- Clamps a lamp's yoke to its stem, and lets the cord out toward the shade.
- Datum: the yoke's inner face.
- On the datum lies a toothed washer, 0.9 mm thick and 18 mm across. Behind it come the yoke (2.5 mm, 10.4 mm hole) and the stem, 20 mm across, tapped M10x1 for 11 mm.
- Cord: 6 mm with a fabric braid. It comes through the stem's 7.5 mm bore, leaves in a slack loop to one side, and shifts each time the shade is tilted.
- Free room in front of the datum: 23 mm for a head as wide as the stem, up to where the shade's shoulder comes when its mouth is tipped toward the wall.
- In full view, indoors, dark finish. 2,000 a year.

The cord's life decides the shape. A plain drilled hole would bend the braid over a corner at every tilt. Here the 7.5 mm bore opens into a bell of 20 mm radius, more than three cord diameters. It turns through 29 degrees and then runs into a rounded lip of 2 mm radius, so the cord meets no sharp edge at the mouth. The cord passes the bore's other end too, inside the stem, where a square corner could cut into the braid: that corner is broken by 0.3 mm, which leaves 0.45 mm of the spigot's end flat.

The head is 20 mm across, to match the stem and cover the washer, and 12 mm high, which holds the bell and stays well inside the 23 mm of room. It is plain and round, without flats for a spanner; a collet holds it while the yoke and stem are turned tight.

The M10x1 spigot is 12 mm long. Washer and yoke take 3.4 mm, which leaves 8.6 mm in the stem's 11 mm of thread, so it clamps before it can bottom.

The screw is turned from 11SMnPb30 free-cutting steel, tumbled to smooth the cord's path, and blackened.

The model, in OpenSCAD:

```openscad
// Nose screw. z = 0 is the head's underside, which lies on the toothed washer, 0.9 mm in front of the datum; z points out of the stem.

$fn = 96;

EDGE = 0.3;
LAMP_THREAD = 10;
LAMP_PITCH = 1;
LAMP_BORE = 7.5;
STEM_D = 20;
NOSE_L = 12;
NOSE_R = 2;
NOSE_SPIGOT = 12;
BELL_R = 20;  // the cord bends over a bell mouth
BELL_ANGLE = acos((BELL_R + LAMP_BORE / 2 - STEM_D / 2 + NOSE_R) / (BELL_R - NOSE_R));  // where the bell runs into the round lip
ARC_STEPS = 32;

r = STEM_D / 2;
lip_x = r - NOSE_R;
lip_z = NOSE_L - NOSE_R;
bell_x = LAMP_BORE / 2 + BELL_R;
bell_z = lip_z - (BELL_R - NOSE_R) * sin(BELL_ANGLE);

// points of an arc, without its first one
function arc(centre, radius, from, to) = [
    for (i = [1 : ARC_STEPS])
        let (a = from + (to - from) * i / ARC_STEPS)
        centre + radius * [cos(a), sin(a)]
];

module nose() {
    rotate_extrude()
        polygon(concat(
            [
                // bore's inner end, broken for the cord
                [LAMP_BORE / 2, -NOSE_SPIGOT + EDGE],
                [LAMP_BORE / 2 + EDGE, -NOSE_SPIGOT],
                [LAMP_THREAD / 2 - LAMP_PITCH / 2, -NOSE_SPIGOT],
                [LAMP_THREAD / 2, -NOSE_SPIGOT + LAMP_PITCH / 2],
                [LAMP_THREAD / 2, 0],
                [r - EDGE, 0],
                [r, EDGE],
                [r, lip_z]
            ],
            // lip
            arc([lip_x, lip_z], NOSE_R, 0, 180 - BELL_ANGLE),
            // bell
            arc([bell_x, bell_z], BELL_R, 180 - BELL_ANGLE, 180)
        ));
}

nose();
```
